Stainless troughs hang round a hot table to catch molten indium. Each rests on two or three supports that stick out from the frame, and those supports are your part. We need 200 a year.

The frame's side is a vertical steel face. The trough's flat floor lies level; take its underside as zero height. The face is flat from +10 to -30 mm. The trough starts at the face and is 136 mm wide.

A stud M8 points down from its floor, 85 mm from the face, with a collar 13 mm across and 2 mm thick at its root. From below come a 28 mm washer and a wing nut 40 mm across its wings, worked by hand.

Once loosened, a trough may be drawn outward but must not tip off by itself. Its weight acts 86 mm from the face. It must also be earthed through the support.

Allow 400 N from someone leaning on the outer rim, 135 mm out, above one support.

Leaning gives 400 N x 135 mm = 54 N m at the frame. A flat strip 48 mm wide and 3 mm thick would see about 730 MPa there. With one edge folded down 25 mm, the same sheet sees about 106 MPa. So the bracket is an angle, laser-cut and folded from 3.04 mm S235, then welded on and painted, with its seat left bare to earth the trough.

It reaches 120 mm out. The slot is 18 mm wide and closed at both ends, so the collar stops the trough after 17.5 mm. The weight is then at 103.5 mm, still over the bracket; it would tip after 34 mm.

The fold stands 28 mm from the slot's centreline. That leaves 25 mm to its inner face for wings that sweep a 20 mm radius. The 28 mm washer covers the slot by 5 mm each side.

From mid-length the fold tapers to 15 mm, as the moment falls. The outer corners are rounded to 3 mm, because fingers reach past them to the wing nut.

The model, in OpenSCAD:

```openscad
// Trough bracket. The slot's end stops the trough while its weight is still over the bracket, until it is tipped or lifted off. The seat is left bare, and earths it. Drawn upside down: the seat lies on z = 0 with the fold standing up, and the frame's face is at x = -60.

$fn = 96;

THICK_SHEET = 3.04;
RIM_R = 3;
BRACKET_L = 120;
BRACKET_TOE = 20;
BRACKET_HEEL = 28;
BRACKET_H = 25;
BRACKET_TIP = 15;
BRACKET_SLOT = 18;
TROUGH_DRAW = 15;
TROUGH_STUD_Y = 85;

eps = 0.01;

// Section of folded sheet, with y across and z up.
module bracket_section() {
    bend = [2 * THICK_SHEET - BRACKET_HEEL, 2 * THICK_SHEET];
    difference() {
        hull() {
            translate(bend) circle(2 * THICK_SHEET);
            polygon([[-BRACKET_HEEL, BRACKET_H], [BRACKET_TOE, BRACKET_H], [BRACKET_TOE, 0]]);
        }
        hull() {
            translate(bend) circle(THICK_SHEET);
            polygon([
                [THICK_SHEET - BRACKET_HEEL, BRACKET_H + eps],
                [BRACKET_TOE + eps, BRACKET_H + eps],
                [BRACKET_TOE + eps, THICK_SHEET]
            ]);
        }
    }
}

// Outline from above, with the slot and the rounded toe.
module bracket_plan() {
    difference() {
        hull() {
            polygon([
                [-BRACKET_L / 2 - eps, -BRACKET_HEEL - eps],
                [BRACKET_L / 2, -BRACKET_HEEL - eps],
                [-BRACKET_L / 2 - eps, BRACKET_TOE]
            ]);
            translate([BRACKET_L / 2 - RIM_R, BRACKET_TOE - RIM_R]) circle(RIM_R);
        }
        translate([TROUGH_STUD_Y + (TROUGH_DRAW - BRACKET_L) / 2, 0])
            hull()
                for (side = [-1, 1])
                    translate([side * TROUGH_DRAW / 2, 0]) circle(d = BRACKET_SLOT);
    }
}

// Outline from the front, sloping down to the rounded tip.
module bracket_front() {
    slope = (BRACKET_H - BRACKET_TIP) / (BRACKET_L / 2);
    tip_x = BRACKET_L / 2 - RIM_R;
    tip_z = BRACKET_H - slope * tip_x - RIM_R * sqrt(1 + slope * slope);
    hull() {
        polygon([
            [-BRACKET_L / 2 - eps, -eps],
            [BRACKET_L / 2, -eps],
            [0, BRACKET_H],
            [-BRACKET_L / 2 - eps, BRACKET_H]
        ]);
        translate([tip_x, tip_z]) circle(RIM_R);
    }
}

module bracket() {
    intersection() {
        translate([-BRACKET_L / 2, 0, 0])
            rotate([90, 0, 90])
                linear_extrude(BRACKET_L) bracket_section();
        translate([0, 0, -eps])
            linear_extrude(BRACKET_H + 2 * eps) bracket_plan();
        translate([0, BRACKET_TOE + eps, 0])
            rotate([90, 0, 0])
                linear_extrude(BRACKET_TOE + BRACKET_HEEL + 2 * eps) bracket_front();
    }
}

bracket();
```
